- Front cover of a robot's belly, between chest cover and waist joint.
- Datum: centre of the waist joint's top face; y backward, z up. The torso turns about z.
- The middle of the seam to the chest cover has its corners at (x, z) = (±28, 114), (±48, 126), (±76, 182) and (±100, 161). The first two are rounded.
- The body's front surface lies at y = -56 near the waist and y = -86 at z = 125.
- A frame plate has its face at y = -37, with M3 threads at x = ±33, z = 92.
- A camera, 24 × 16 mm, looks forward from x = 0, z = 19. Its front is at y = -55.
- The pelvis cover stands still round the waist. Below z = 16 stay within 80 mm of the axis, and end above z = 3.
- Pushes from hands, light knocks.
- Quantity: 300 a year.

The camera has to see out and the waist has to turn, so the shell narrows to a half width of about 35 mm and ends at z = 5. A window 16 mm wide and 14 mm high opens in front of the lens.

I mould it in PC-ABS, coloured through, with a 2.2 mm wall. It draws straight forward, and its edges, window and wells lean by 0.9°.

Two wells reach back to the frame plate at x = ±33, z = 92. Their 2 mm floors bear on the plate, so the M3 screws don't pull the skin inward. The top edge follows the chest cover with a 0.9 mm seam.

Raised panels stand up to 2.1 mm out of the surface and bring the wall to 4.3 mm there, so sink marks have to be checked on first mouldings. The lower end hangs 87 mm below the screws, about 1.3 mm in front of the camera's lower edge. Its curved section stiffens it, but on the wells alone it doesn't stay off the camera. A push of 10 N, 81 mm below the screws, turns the two wells (37 mm long, 495 mm⁴ each, E = 2300 MPa) by 0.013 rad. That is 1.1 mm at the camera, and the shell's own bending adds about 0.8 mm.

Without posts the two upper wings are free as well. Each is a strip about 24 mm wide, and 20 N at 50 mm from its root gives 1000 Nmm / (24 × 2.2² / 6 mm³) = 52 MPa, about where PC-ABS yields.

So four hollow posts, 10 mm wide, stand on bare places of the frame plate: at x = ±18, z = 31, just above the camera, and at x = ±80, z = 155. Their walls are 1 mm thick at the foot and lean by only 0.45°, which keeps them to 1.6 mm at the skin. Sink marks have to be checked there too.

The same 10 N then act 20 mm below the lower posts, which stand 61 mm below the screws. I reckon the shell as a flat strip, as wide as the 55 mm that the window leaves (55 × 2.2³ / 12 = 49 mm⁴). It gives 10 × 20² × 81 / (3 × 2300 × 49) = 1.0 mm at the camera, within the 1.3 mm. At a wing's far corner, 27 mm beyond its post, 20 N give 540 Nmm / (24 × 2.2² / 6 mm³) = 28 MPa, about half of what makes PC-ABS yield. A push test must confirm that the shell stays off the camera.

The part in CadQuery (millimetres):

```python
"""Abdomen shell."""

import math
import cadquery as cq

CLEAR = 3.4  # M3
Z = cq.Vector(0, 0, 1)
PULL = cq.Vector(0, -1, 0)


def section(z, half, front, back, n_back, n_front, slope):
    """The outline across Z at z: half its width at y = 0, front to back deep. n: 2 an ellipse, 3 full, 6 nearly square. Both halves lean in from y = 0 by slope, the draft."""
    edges = []
    for high, power in ((back, n_back), (front, n_front)):
        lean = min(slope * abs(high), 0.6 * half)
        turns = [k * math.pi / 400 for k in range(401)]
        rise = [abs(math.sin(t)) ** (2 / power) if 0 < k < 400 else 0 for k, t in enumerate(turns)]
        fine = [cq.Vector((half - lean * r) * math.copysign(abs(math.cos(t)) ** (2 / power), math.cos(t)), high * r, z) for t, r in zip(turns, rise)]
        run = [0]
        for a, b in zip(fine, fine[1:]):
            run.append(run[-1] + (b - a).Length)
        points = [fine[0]]
        for k in range(1, 12):
            s = run[-1] * k / 12
            i = sum(r <= s for r in run) - 1
            points.append(fine[i] + (fine[i + 1] - fine[i]) * ((s - run[i]) / (run[i + 1] - run[i])))
        points.append(fine[-1])
        ways = [cq.Vector(-lean, way * high, 0).normalized() * (run[-1] / 12) for way in (1, -1)]
        edges.append(cq.Edge.makeSpline(points, tangents=ways, parameters=list(range(13)), scale=False))
    return cq.Wire.assembleEdges(edges)


def even(rows, least):
    """Rows at even steps, on curves that pass through the given ones and never overshoot them: a loft through uneven sections bulges."""
    steps = [math.hypot(b[0] - a[0], max(abs(v - u) for u, v in zip(a[1:4], b[1:4]))) for a, b in zip(rows, rows[1:])]
    rates = [[(v - u) / h for u, v in zip(a, b)] for a, b, h in zip(rows, rows[1:], steps)]
    slopes = [rates[0], *([2 * p * q / (p + q) if p * q > 0 else 0 for p, q in zip(a, b)] for a, b in zip(rates, rates[1:])), rates[-1]]
    out, count = [], max(min(round(sum(steps) / 18), 26), least)
    for i in range(count):
        s, k = i * sum(steps) / (count - 1), 0
        while k < len(steps) - 1 and s > steps[k]:
            s, k = s - steps[k], k + 1
        t, h = s / steps[k], steps[k]
        out.append([(1 + 2 * t) * (1 - t) ** 2 * a + t * (1 - t) ** 2 * h * p + t * t * (3 - 2 * t) * b + t * t * (t - 1) * h * q
                    for a, b, p, q in zip(rows[k], rows[k + 1], slopes[k], slopes[k + 1])])
    return out


def neighbours(rows):
    return [(rows[max(k - 1, 0)], rows[min(k + 1, len(rows) - 1)]) for k in range(len(rows))]


# Rows of a skin that is symmetric from left to right: place, half width, front, back, fullness of the back and of the front
TORSO_SKIN = (
    (-4, 58, -56, 50, 2.6, 2.6),
    (40, 72, -64, 64, 2.6, 2.6),
    (91, 103, -76, 92, 3.5, 2.4),
    (125, 111, -86, 101, 3.5, 2.3),
    (165, 118, -95, 106, 3.5, 2.3),
    (208, 128, -101, 108, 3.5, 2.4),
    (248, 125, -99, 106, 3.5, 2.5),
    (288, 119, -90, 98, 3.2, 2.7),
    (313, 118, -78, 84, 3, 2.8),
    (329, 112, -67, 71, 2.8, 2.8),
    (343, 84, -57, 59, 2.6, 2.6),
    (364, 48, -45, 48, 2.4, 2.4),
)
SKIN_DRAFT = 1.5


def laid(depth):
    """The rows that lie so deep under the skin."""
    rows = []
    for r, (a, b) in zip(TORSO_SKIN, neighbours(TORSO_SKIN)):
        half, front, back = (r[i] + way * depth * math.hypot(1, (b[i] - a[i]) / (b[0] - a[0])) for i, way in ((1, -1), (2, 1), (3, -1)))
        rows.append((r[0], half, front, back, *r[4:]))
    return even(rows, 10)


def hull(depth=0):
    """The solid whose surface lies so deep under the skin."""
    rows = laid(depth)
    steep = [min(math.hypot(1, abs(b[1] - a[1]) / (b[0] - a[0])), 4) for a, b in neighbours(rows)]
    return cq.Solid.makeLoft([section(*r, math.tan(math.radians(SKIN_DRAFT)) * s) for r, s in zip(rows, steep)])


def height(rows, across, along):
    """How far the front stands off the widest line; 0 beyond the outline."""
    k = sum(r[0] <= along for r in rows)
    if not 0 < k < len(rows):
        return 0
    a, b = rows[k - 1], rows[k]
    half, front = (a[i] + (b[i] - a[i]) * (along - a[0]) / (b[0] - a[0]) for i in (1, 2))
    n, out = a[5], min(abs(across) / half, 1)
    return abs(front) * (1 - out**n) ** (1 / n)


SEAM = 0.9  # between two covers
DRAFT = 0.9  # of a moulded cover's edges and wells
WELL, WELL_FLOOR, WELL_WALL = 6.6, 2, 1.7
POST, POST_WALL = 10, 1  # a hollow post at its foot: across, and its wall
GROOVE = 0.6  # depth of a seam that is only shown
INNER = 2.2  # depth of the cover's inner face


def both(*half):
    """A symmetric outline from the corners of one half."""
    return (*half, *((-p[0], *p[1:]) for p in half[::-1]))


def twin(*line):
    """A seam and its mirror image."""
    return line, tuple((-x, z) for x, z in line)


def stencil(outline, parting=SEAM / 2, inset=SEAM / 2, sense=1):
    """The room over an outline, from the cover's parting outward. Its sides lean as the dies need; sense -1 is a window."""
    rows = laid(0)
    flat = [cq.Vector(p[0], p[1]) for p in outline]
    count, turn = len(flat), math.copysign(1, sum(a.cross(b).z for a, b in zip(flat, flat[1:] + flat[:1])))
    legs = [flat[(k + 1) % count] - flat[k] for k in range(count)]
    inward = [Z.cross(leg).normalized() * (turn * sense) for leg in legs]
    reach = max(abs(r[2]) for r in TORSO_SKIN) + 8
    wires = []
    for level in (parting - (sense < 0), reach):
        corners = []
        for k, p in enumerate(flat):
            high = height(rows, p.x, p.y)
            mitre = (inward[k - 1] + inward[k]) * (1 / (1 + inward[k - 1].dot(inward[k])))
            p = p + mitre * (inset + math.tan(math.radians(DRAFT)) * (level - high))
            corners.append(cq.Vector(p.x, -level, p.y))
        cuts = [[min(p[2] / legs[j].Length, 0.5) if len(p) > 2 else 0 for j in (k - 1, k)] for k, p in enumerate(outline)]
        ends = [[corners[k] + (corners[j % count] - corners[k]) * cut for j, cut in zip((k - 1, k + 1), cuts[k])] for k in range(count)]
        edges = []
        for k in range(count):
            if cuts[k][0]:
                edges.append(cq.Edge.makeBezier([ends[k][0], corners[k], ends[k][1]]))
            if cuts[k][1] + cuts[(k + 1) % count][0] < 0.999:
                edges.append(cq.Edge.makeLine(ends[k][1], ends[(k + 1) % count][0]))
        wires.append(edges)
    sides = [cq.Face.makeRuledSurface(a, b) for a, b in zip(*wires)]
    caps = [cq.Face.makeFromWires(cq.Wire.assembleEdges(edges)) for edges in wires]
    return cq.Solid.makeSolid(cq.Shell.makeShell([*sides, *caps])).fix()


def taper(at, d, length=110):
    return cq.Solid.makeCone(d / 2, d / 2 + length * math.tan(math.radians(DRAFT)), length, at, PULL)


def hollow_post(at, length=60):
    """A post that is cored from its foot. It leans by half the draft, so that its root stays thin."""
    r, lean = POST / 2, length * math.tan(math.radians(DRAFT / 2))
    core = cq.Solid.makeCone(r - POST_WALL, r - POST_WALL - lean, length, at, PULL)
    return cq.Workplane(obj=cq.Solid.makeCone(r, r + lean, length, at, PULL)).cut(core)


def grooves(seams):
    """What the seams take out of a cover's face."""
    cuts = cq.Workplane("XZ")
    for (x0, z0), (x1, z1) in seams:
        slot = (
            cq.Workplane("XZ", origin=(0, 0.2 - SEAM / 2, 0))
            .center((x0 + x1) / 2, (z0 + z1) / 2)
            .slot2D(math.hypot(x1 - x0, z1 - z0) + SEAM, SEAM, math.degrees(math.atan2(z1 - z0, x1 - x0)))
            .extrude(120)
        )
        cuts = cuts.add(slot.cut(hull(GROOVE)))
    return cuts.combine()


CAGE, CAGE_PLATE = 32, 5  # half the room between the cage's plates
BELLY_SCREWS = ((33, 92),)
BELLY_POSTS = ((18, 31), (80, 155))  # they keep the lower end off the camera, and carry the wings
CHEST_SEAM = ((100, 161), (76, 182), (48, 126, 12), (28, 114, 15))


def paired(points):
    """Feet on the cage's front plate, left and right."""
    return [cq.Vector(s * x, -CAGE - CAGE_PLATE, z) for x, z in points for s in (1, -1)]


OUTLINE = both(*CHEST_SEAM[::-1], (47, 81, 20), (39, 32, 10), (35, 5, 10))
PADS = ((1.1, both((39, 124), (31, 31, 8))), (2.1, both((36, 125), (35, 84, 8))))
WINDOW = both((8, 26, 1.5), (8, 12, 1.5))
SEAMS = (*twin((22, 28), (21, 1)), *twin((39, 87), (52, 77)))

# The cover as if it were solid: skin and raised pads, trimmed to its outline, with window, seams and screw wells
form = cq.Workplane(obj=hull())
for high, outline in PADS:
    form = form.union(cq.Workplane(obj=hull(-high)).intersect(stencil(outline, SEAM / 2 - 2, 0)))
form = form.intersect(stencil(OUTLINE)).cut(stencil(WINDOW, inset=0, sense=-1)).cut(grooves(SEAMS))
for foot in paired(BELLY_SCREWS):
    form = form.cut(taper(foot + PULL * WELL_FLOOR, WELL))
    form = form.cut(cq.Solid.makeCylinder(CLEAR / 2, WELL_FLOOR + 1, foot - PULL * 0.5, PULL))

# The room under the cover, less the bosses of its wells and its posts
room = cq.Workplane(obj=hull(INNER))
for foot in paired(BELLY_SCREWS):
    room = room.cut(taper(foot, WELL + 2 * WELL_WALL))
for foot in paired(BELLY_POSTS):
    room = room.cut(hollow_post(foot))

result = form.cut(room)
```
